Children should read the side of this robot's head as having an ear. We want a round blue one, fixed flat to the white ABS shell on the right.

Position is given from the centre of the face: height up the face, depth behind it, and distance out to the right.
- Ear centre at height 0, depth 120.
- The shell lies 196.7 mm out at that centre. It lies 200.8 out at depth 74, 186.1 at depth 166, 193.9 at height 46 and 195.6 at height -46.
- A camera leaves the head through a 29 mm hole at height 102, depth 91.5. Keep 20 mm clear of it.
- Large enough to see across an aisle, but no more than 5 mm proud.
- No holes in the shell; drips, and cleaning by hand.
- 20 a year.

Over a 92 mm circle the shell falls away by nearly 15 mm from front to back. A flat disc could lean with that slope, but the shell also bulges, so its edge would still stand off by about 3 mm at front and back and 2 mm at top and bottom. The disc therefore takes its inner face from the shell, with 0.2 mm left for glue, and its outer face runs parallel, 3 mm above the skin. That makes it 2.8 mm thick.

Ninety-two millimetres reads clearly as an ear and still leaves 45 mm to the camera's hole. Seen from the side the outline is a true circle, because the edge is cut straight across the head.

Glue over the whole back keeps the shell free of holes. A formed disc would need its own form and a trimming jig for 20 pieces. Printed PA12 needs neither, and after filling and blue paint it wipes clean.

The model, in CadQuery:

```python
"""Right ear disc, on the robot's own right.

The origin is the centre of the face: x runs to the robot's left, y up the face and z out of it, so the disc lies at minus x and minus z.
"""

import math
import cadquery as cq

BOND = 0.2
HEAD_W, HEAD_TOP, HEAD_CHIN, HEAD_WIDEST = 202, 185, -184, -20  # half width; brow, chin and widest line
HEAD_FULL = (2.9, 2.45)  # how square the outline is above and below the widest line
HEAD_SEAM = 45
HEAD_DEPTH, HEAD_BULGE, HEAD_BACK_IN, HEAD_JAW_IN = 240, 205, 118, 26
DISC_V, DISC_DEPTH, DISC_D, DISC_T = 0, 120, 92, 3


def head_point(turn, depth, narrower=0.0, jaw=0.0):
    """A point of the head's outline that far behind the face, narrower all round and more so at the jaw."""
    c, s = math.cos(turn), math.sin(turn)
    high, n = (HEAD_TOP - HEAD_WIDEST, HEAD_FULL[0]) if s >= 0 else (HEAD_WIDEST - HEAD_CHIN - jaw, HEAD_FULL[1])
    r = (abs(c) ** n + abs(s) ** n) ** (-1 / n)
    return cq.Vector((HEAD_W - narrower) * r * c, HEAD_WIDEST + (high - narrower) * r * s, -depth)


def skull(depth):
    """Depth, narrowing and jaw of the back of the head."""
    f = (depth - HEAD_SEAM) / HEAD_BULGE
    return depth, HEAD_BACK_IN * (1 - (1 - abs(f) ** 3) ** (1 / 2.2)) + f * HEAD_BULGE * math.tan(math.radians(2)), HEAD_JAW_IN * math.sin(1.8 * f) ** 2


def head_curve(depth, inset):
    """The outline that lies inset under the skull at that depth."""
    points = []
    for turn in (math.pi * (k / 24 - 0.5) for k in range(48)):
        d = depth
        for _ in range(6):
            along = head_point(turn + 0.01, *skull(d)) - head_point(turn - 0.01, *skull(d))
            rearward = head_point(turn, *skull(d + 0.1)) - head_point(turn, *skull(d - 0.1))
            p = head_point(turn, *skull(d)) + along.cross(rearward).normalized() * inset
            d += depth + p.z
        points.append(cq.Vector(p.x, p.y, -depth))
    return cq.Wire.assembleEdges([cq.Edge.makeSpline(points, periodic=True, parameters=list(range(49)))])


def head_back_body(inset=0.0):
    """The solid back of the head, run on past the seam; with an inset, the room inside it."""
    first, last = HEAD_SEAM - 8 - inset, HEAD_DEPTH - inset
    curves = [head_curve(first + (last - first) * math.sin(1.2 * k / 21) / math.sin(1.2), inset) for k in range(22)]
    return cq.Workplane(obj=cq.Solid.makeLoft(curves))


def ear_disc():
    return (
        cq.Workplane("YZ", origin=(160, DISC_V, -DISC_DEPTH))
        .circle(DISC_D / 2)
        .extrude(60)
        .intersect(head_back_body(-DISC_T))
        .cut(head_back_body(-BOND))
    )


result = ear_disc().mirror("YZ")
```
